Three 14-tooth planet steps, module 0.7, centred 22.2 mm from the axis, drive this ring gear in a bicycle hub; with a 48-tooth sun held on the same step it must run about 1.6 times as fast as the carrier, and it drives the shell's smooth 66.6 mm bore one way through 18 rollers of 3 x 5 mm, with 82 N m at the peak. From the unit's foot, the steps span 20.5 to 26.6 mm with a larger step above; the ring slides up over a 52 mm carrier and runs on a 57.05 mm journal from 12.2 to 14.8, located by a split ring, 57.9 mm outside, at 15.3. The rollers sit at 17.1 to 22.1 in a cage of 65.3 mm inside, whose floor has a 60.5 mm hole at 14.8 and rests on a snap ring of 59.4 mm bore at 14.25; the cage's spring sends a 1 mm leg up to 24.5, 31.6 mm from the axis. Both rings are 0.8 mm thick; 200,000 a year.

The ratio 1 + 48/z gives 78 teeth for 1.615. Their tips, at 53.5 mm, pass the 52 mm carrier. The bore below them is 57 mm, just over the roots at 56.6, so a broach cuts the teeth in one pass right through.

Outside are 18 flats, 30.15 mm from the axis, that meet the shell's bore at 5.5 degrees at first grip. A roller then needs a friction of 0.048, and greased steel gives about 0.1. At the peak each roller passes 82 / (0.0333 x 18) = 137 N, and the wedge raises that to over 2 kN. So I use 16MnCr5, forged as a ring and case-hardened.

The ribs between the flats are 64.8 mm across, which leaves 0.25 mm a side to the cage. One rib has a 2 mm slot for the spring's leg. The 60.2 mm skirt guides the cage's floor and has the snap ring's groove. The lower bore is ground to 57.2, for 0.15 mm of play on the journal.

CAD program (CadQuery, mm):

```python
"""Ring gear."""

import math
import cadquery as cq

teeth, shift, addendum, depth = 78, 0.23, 1, 0.9
module, pressure_angle, backlash = 0.7, 20, 0.07  # the backlash comes off each gear
edge = 0.3
corner_r = 0.5
carrier_d = 52
groove_w = 0.9
ring_z, ring_top, ring_top_d, tooth_lead = 12.6, 25.9, 60.4, 0.8
ring_bore_d, relief_d, ring_teeth_z = 57.2, 57, 20.2
skirt_d, skirt_groove_d, skirt_groove_z = 60.2, 59.4, 13.8
thrust_groove_d, thrust_groove_z = 57.9, 14.85  # its ring runs between the journal's top and the carriers' joint ring, and locates the gear both ways
large_cam_d, large_cam_z, large_cam_top = 64.8, 17, 22  # the ribs between the ramps back the large cage
shoulder_d, shoulder_z = 62, 23.6
roller_d, roller_l, track_d, roller_circle = 3, 5, 66.6, 63.9
rollers, roller_play = 18, 0.2
ramp_angle, ramp_foot = 5.5, 2  # between ramp and track where a roller first grips (7 under full load), and at the ramp's foot
spring_wire, spring_d, spring_start = 1, 63.2, 116
spring_play, spring_knee = 0.2, 1.25  # the knee's radius in wire diameters
leg_slot_w = 2


def polar(r, angle):
    return r * math.cos(math.radians(angle)), r * math.sin(math.radians(angle))


def gear_room(z, height):
    """The room inside a ring gear, with a gap on +x. Involute teeth, whose fully round roots are tangent to the flanks."""
    alpha = math.radians(pressure_angle)
    tip = module * (teeth / 2 + shift - addendum)
    base = module * teeth / 2 * math.cos(alpha)
    foot = module * (teeth / 2 + shift + depth)
    half = (math.pi / 2 + 2 * shift * math.tan(alpha) + backlash / module) / teeth + math.tan(alpha) - alpha
    first, last = (math.tan(math.acos(base / r)) for r in (foot, tip))
    rolls = [first + (last - first) * k / 6 for k in range(7)]
    flank = [(base * math.hypot(1, roll), math.degrees(half - roll + math.atan(roll))) for roll in rolls]
    pitch = 360 / teeth

    room = cq.Workplane("XY", origin=(0, 0, z))
    for k in range(teeth):
        turn = k * pitch
        outward = [polar(r, turn - angle) for r, angle in reversed(flank)]
        inward = [polar(r, turn + angle) for r, angle in flank]
        room = (
            room.spline(outward)
            .tangentArcPoint(inward[0], relative=False)
            .spline(inward)
            .threePointArc(polar(tip, turn + pitch / 2), polar(tip, turn + pitch - flank[-1][1]))
        )
    return room.close().extrude(height)


def ramp_r():
    return (track_d - roller_d) / 2 * math.cos(math.radians(ramp_angle)) - roller_d / 2


def ramp_turn():
    """Degrees from the top of a ramp, where the rollers rest out of the hub, to the normal of its flat."""
    return math.degrees(math.acos((2 * ramp_r() + roller_d) / roller_circle))


def ramp_ends():
    """How far a roller is from that normal at the ramp's foot and at its top."""
    return [(ramp_r() + roller_d / 2) * math.tan(math.radians(angle)) for angle in (ramp_foot, ramp_turn())]


def ramps(z, height):
    """A flat under each roller that rises clockwise. Its two round ends stop the roller, and with it the cage."""
    width, (foot, top) = roller_d + roller_play, ramp_ends()
    pocket = (
        cq.Workplane("XY", origin=(0, 0, z))
        .center(ramp_r() + width, -(foot + top) / 2)
        .rect(2 * width, top - foot + width)
        .extrude(height)
        .edges("|Z")
        .fillet(width / 2)
        .val()
    )
    return cq.Workplane("XY").polarArray(0, ramp_turn(), 360, rollers).eachpoint(lambda place: pocket.moved(place))


def leg_slot_turn():
    """The large spring's leg lies against the anticlockwise flank of its slot."""
    offset = spring_knee * spring_wire + (leg_slot_w - spring_wire - spring_play) / 2
    return spring_start - math.degrees(2 * offset / spring_d)


pocket_h = roller_l + roller_play

blank = (
    cq.Workplane("XZ")
    .moveTo(ring_bore_d / 2 + edge, ring_z)
    .lineTo(skirt_d / 2 - corner_r, ring_z)
    .lineTo(skirt_d / 2, ring_z + corner_r)
    .lineTo(skirt_d / 2, large_cam_z)
    .lineTo(large_cam_d / 2, large_cam_z)
    .lineTo(large_cam_d / 2, large_cam_top)
    .lineTo(shoulder_d / 2, large_cam_top)
    .lineTo(shoulder_d / 2, shoulder_z - edge)
    .lineTo(shoulder_d / 2 - edge, shoulder_z)
    .lineTo(ring_top_d / 2, shoulder_z)
    .lineTo(ring_top_d / 2, ring_top - edge)
    .lineTo(ring_top_d / 2 - edge, ring_top)
    .lineTo(relief_d / 2, ring_top)
    .lineTo((carrier_d + 1) / 2, ring_top - tooth_lead)
    .lineTo((carrier_d + 1) / 2, ring_teeth_z)
    .lineTo(relief_d / 2, ring_teeth_z)
    .lineTo(relief_d / 2, thrust_groove_z)
    .lineTo(ring_bore_d / 2, thrust_groove_z)
    .lineTo(ring_bore_d / 2, ring_z + edge)
    .close()
    .revolve(360, (0, 0, 0), (0, 1, 0))
)

skirt_groove = (
    cq.Workplane("XY", origin=(0, 0, skirt_groove_z))
    .circle(large_cam_d / 2)
    .circle(skirt_groove_d / 2)
    .extrude(groove_w)
)
thrust_groove = cq.Workplane("XY", origin=(0, 0, thrust_groove_z)).circle(thrust_groove_d / 2).extrude(groove_w)

leg_slot = (
    cq.Workplane("XY", origin=(0, 0, large_cam_z))
    .polarArray((spring_d + leg_slot_w) / 2, leg_slot_turn(), 360, 1)
    .slot2D(2 * leg_slot_w, leg_slot_w)
    .extrude(pocket_h)
)

result = (
    blank.cut(skirt_groove)
    .cut(thrust_groove)
    .cut(gear_room(ring_teeth_z, ring_top - ring_teeth_z))
    .cut(ramps(large_cam_z, pocket_h))
    .cut(leg_slot)
)
```
